A robot's base needs a lid over its steel deck. A tall column stands on that deck, and the lid has to come off without unbolting it.

Datum: the floor and the middle of the base. The deck's top face is 298 mm up, with M4 threads on the centre line at 198 and 136 mm ahead. The deck is 56 mm wide at its front edge, 210 mm ahead, widens evenly to 427 mm at 85 mm ahead, and ends 285 mm behind. The skirt below is 610 x 450 mm with 70 mm corners; the lid has the same outline at its rim, 264 mm up. The column's frame, motor and foot brackets fill the space over the deck from 8 mm ahead to 190 mm behind, up to 122 mm each side of the centre. The column's outer cover comes down later to 301 mm. It is 260 mm wide and begins 49 mm ahead. Its rear corners turn in, so that from about 205 mm behind the middle on it is narrower than 250 mm. A separate strip, 249 mm wide, will close the gap behind the column.

Things get put down on the lid, and it is wiped with household cleaners. Build 200 a year.

The lid must pass round a column that is already bolted down, so it can't be a closed ring. I leave it open to the rear: a 250 mm wide opening runs from 20 mm ahead of the middle right through the back rim. With the column's cover off, the lid lifts a little and slides off forward.

It is a shallow tray, 36 mm deep and 610 x 450 mm, which at 200 a year suits thermoforming in 2 mm ABS. The rim leans 1 degree for release, and the top edge has a 6 mm radius. The router cuts the opening through top and rim.

The top lies flat on the steel deck, which carries what is put down there. The front edge reaches 95 mm past the deck and the front corners about 160 mm, so only light things belong on them. Two M4 screws near the front hold it, in 4.9 mm holes. The two long arms beside the column have no screws. The column's cover overlaps them by up to 5 mm, with 1 mm of gap, and keeps them from lifting as far as about 205 mm behind the middle; the last 100 mm of each arm stay down only by their own stiffness. The cover hides most of the cut edge as well.

The model, in build123d:

```python
"""Deck cover; -x is ahead. Open to the rear, so that it comes off round the column."""

import math
from functools import cache
from itertools import pairwise
from build123d import *

Z = Vector(0, 0, 1)
CUT, KEEP = Mode.SUBTRACT, Mode.INTERSECT
COVER_HOLE = 4.9
BASE_L, BASE_R = 610, 70
BASE_W = 450
SKIN, DRAFT = 2, 1  # wall and draft of the thermoformed covers
RIM_Z = 264
DECK_TOP = 300
DECK_COVER_SCREWS = [(-198, 0), (-136, 0)]
DECK_OPENING = (-20, 200, 125)  # its front, where the strip behind the column begins, half width
DECK_FACE = DECK_TOP - SKIN


def slope(angle):
    return math.tan(math.radians(angle))


def mirrored(half):
    """A half outline with y > 0, closed by its mirror image."""
    return [*half, *((p[0], -p[1], *p[2:]) for p in reversed(half))]


def outline(points):
    """A face through corners (x, y) or (x, y, radius)."""
    if sum(a[0] * b[1] - b[0] * a[1] for a, b in pairwise([*points, points[0]])) < 0:
        points = points[::-1]
    with BuildSketch() as sketch:
        Polygon(*[p[:2] for p in points], align=None)
        for x, y, radius in [p for p in points if len(p) == 3]:
            fillet(sketch.vertices().sort_by_distance((x, y, 0))[0], radius)
    return sketch.sketch


def rods(points, way, d, length, frame=Location()):
    return [frame * Solid.make_cylinder(d / 2, length, Plane(Vector(p), z_dir=way)) for p in points]


def drill(points, way, d, depth, frame=Location()):
    """Holes from those points, along a way."""
    add(rods(points, way, d, depth, frame), mode=CUT)


def rounded_tub(z0, top, edge, wall, past):
    """The base's plan, drafted upward from z0 and cut off along a side outline."""
    grow = past * slope(DRAFT) - wall
    with BuildPart() as tub:
        with BuildSketch(Plane.XY.offset(z0 - past)):
            RectangleRounded(BASE_L + 2 * grow, BASE_W + 2 * grow, BASE_R + grow)
        extrude(amount=DECK_TOP + 20 - z0 + past, taper=DRAFT)
        with BuildSketch(Plane.XZ):
            add(outline([(-BASE_L, -50), *top, (BASE_L, -50)]))
            if wall:
                offset(amount=-wall)
        extrude(amount=BASE_W, both=True, mode=KEEP)
        crown = [f for f in tub.faces() if f.normal_at().Z > 0.3]
        rim = [e for f in crown for e in f.edges()]
        fillet([e for e in rim if sum(e.is_same(other) for other in rim) == 1], edge - wall)
    return tub.part


@cache
def deck_body(wall=0, past=0):
    return rounded_tub(RIM_Z, [(-BASE_L, DECK_TOP), (BASE_L, DECK_TOP)], 6, wall, past)


def on_level(points, z):
    return [(p[0], p[1], z) for p in points]


def deck_openings():
    """Through the top and through the rear rim, as faces just under them."""
    front, _, half = DECK_OPENING
    return [(Plane.XY.offset(z - 1) * outline(mirrored([(x, half, 8), (BASE_L / 2 + 10, half, 8)]))).face() for x,
            z in ((front, DECK_FACE), (BASE_L / 2 - 20, RIM_Z))]


with BuildPart() as cover:
    add(deck_body())
    add(deck_body(SKIN, 5), mode=CUT)
    for opening in deck_openings():
        extrude(opening, 50, dir=Z, mode=CUT)
    drill(on_level(DECK_COVER_SCREWS, DECK_TOP), -Z, COVER_HOLE, 5)

result = cover.part
```
